- Shuts two bellows necks into a saddle on a therapy glove, airtight to 120 kPa, and comes off again when a bellows wears out.
- Measured from the bellows axis: the saddle's cheeks are 13 mm wide and end level with the axis. They overhang an 11.6 mm waist from 4.2 mm below it, and a wider foot begins 7.5 mm below. The saddle is 7.5 mm long.
- Inside lie two 10.8 mm beads with a flange between, 2.6 mm long in all. The 9.6 mm necks on each side have a 0.6 mm wall over an 8.7 mm stub, to be squeezed to 0.45 mm.
- Crests on both sides leave 9.8 mm free along the axis.
- The squeezed necks push it off with an estimated 41 N.
- It is fitted by hand without tools: 1,400,000 a year.

Fitting by hand and later removal point to a snap, and a snap this short needs a springy plastic. Each leg is about 1.1 mm thick and 4.5 mm long, and must spread 0.6 mm: 3 × 1.1 × 0.6 / (2 × 4.5²) is about 5% strain. Acetal takes that for the few times a lid is opened; ABS would be likely to craze.

The lid is a round hood 15.4 mm wide and 7.5 mm long, injection-moulded. Its hooks catch under the cheeks, with a sloped lead-in of about 30°. The shoulders stay 0.25 mm above the cheeks, so the hooks click in before the lid lands and they alone set the squeeze.

The inside completes the saddle's seat: an 11 mm groove over the beads and a clamping rib of 9.6 mm bore on each side. The ribs are only 0.3 mm wide at the crest, which keeps the load on the hooks down. The legs end 5.9 mm below the axis, clear of the foot.

The model, in FreeCAD:

```python
"""Collar lid. Snapped over the saddle, it clamps both necks on their sealing piece; prised off, it frees a worn bellows."""

import math
import FreeCAD as App
import Part
from FreeCAD import Vector

DRAFT = 0.75
NECK_R = 4.8
GROOVE_R, GROOVE_L, CLAMP_L, CLAMP_H = 5.5, 3, 0.3, 0.3  # the beads lie in the collar's groove, behind its two clamping ribs, which are narrow to spare the lid's hooks
COLLAR_L = 7.5
COLLAR_R = 7.7
CHEEK_W = 13
LEDGE_Z, LID_Z, CATCH = -4.2, -5.9, 0.65  # the lid's hooks catch under the cheeks
LID_OVERTRAVEL = 0.25  # room between the cheeks and the lid's shoulders, so that the hooks click in before the lid lands


def turned(corners):
    """A body of revolution from corners (radius, distance along the axis)."""
    points = [Vector(r, y, 0) for r, y in corners]
    face = Part.Face(Part.makePolygon(points + points[:1]))
    return face.revolve(Vector(0, 0, 0), Vector(0, 1, 0), 360)


def neck_seat():
    """Through collar and lid: the groove for two beads, a clamping rib on each side, and room for the necks to tilt"""
    half = [(GROOVE_R, GROOVE_L / 2 - 0.1), (NECK_R, GROOVE_L / 2), (NECK_R, GROOVE_L / 2 + CLAMP_L), (NECK_R + CLAMP_H, GROOVE_L / 2 + CLAMP_L + CLAMP_H), (NECK_R + 0.4, COLLAR_L / 2)]
    return turned([(0, -COLLAR_L / 2), *((r, -y) for r, y in half[::-1]), *half, (0, COLLAR_L / 2)])


def across(corners, y, inset=0):
    """A section square to the bellows at y, from the corners (x, z) of its right half, listed downwards, with all sides moved in by inset."""
    points = [Vector(x, y, z) for x, z in [*corners, *((-x, z) for x, z in corners[::-1])]]
    inward = [Vector(0, 1, 0).cross((b - a).normalize()) for a, b in zip(points, points[1:] + points[:1])]
    moved = []
    for i, point in enumerate(points):
        before, after = inward[i - 1], inward[i]
        moved.append(point + (before + after) * (inset / (1 + before.dot(after))))
    return Part.makePolygon(moved + moved[:1])


def hood_section(radius, low, y):
    """Half a circle above the axis, with straight sides down to z = low."""
    left, right = Vector(-radius, y, 0), Vector(radius, y, 0)
    low_left, low_right = Vector(-radius, y, low), Vector(radius, y, low)
    return Part.Wire([
        Part.Arc(left, Vector(0, y, radius), right).toShape(),
        Part.LineSegment(right, low_right).toShape(),
        Part.LineSegment(low_right, low_left).toShape(),
        Part.LineSegment(low_left, left).toShape(),
    ])


def hood(radius, low, y, length):
    """Round above the axis and straight down to z = low, drafted from y."""
    inset = abs(length) * math.tan(math.radians(DRAFT))
    return Part.makeLoft([hood_section(radius, low, y), hood_section(radius - inset, low + inset, y + length)], True, True)


def lid_room():
    """Between a lid's legs, whose hooks have a lead-in of 30 degrees."""
    side, hook = CHEEK_W / 2 + 0.1, CHEEK_W / 2 - CATCH + 0.05
    section = [(side, LID_OVERTRAVEL), (side, LEDGE_Z - 0.05), (hook, LEDGE_Z - 0.05), (hook, LEDGE_Z - 0.4), (side + 0.1, LID_Z), (side + 0.1, LID_Z - 1)]
    inset = COLLAR_L * math.tan(math.radians(0.5))
    return Part.makeLoft([across(section, COLLAR_L / 2), across(section, -COLLAR_L / 2, inset)], True, True)


part = hood(COLLAR_R, LID_Z, COLLAR_L / 2, -COLLAR_L)
part = part.cut(lid_room()).cut(neck_seat())

result = part
Part.show(result)
```
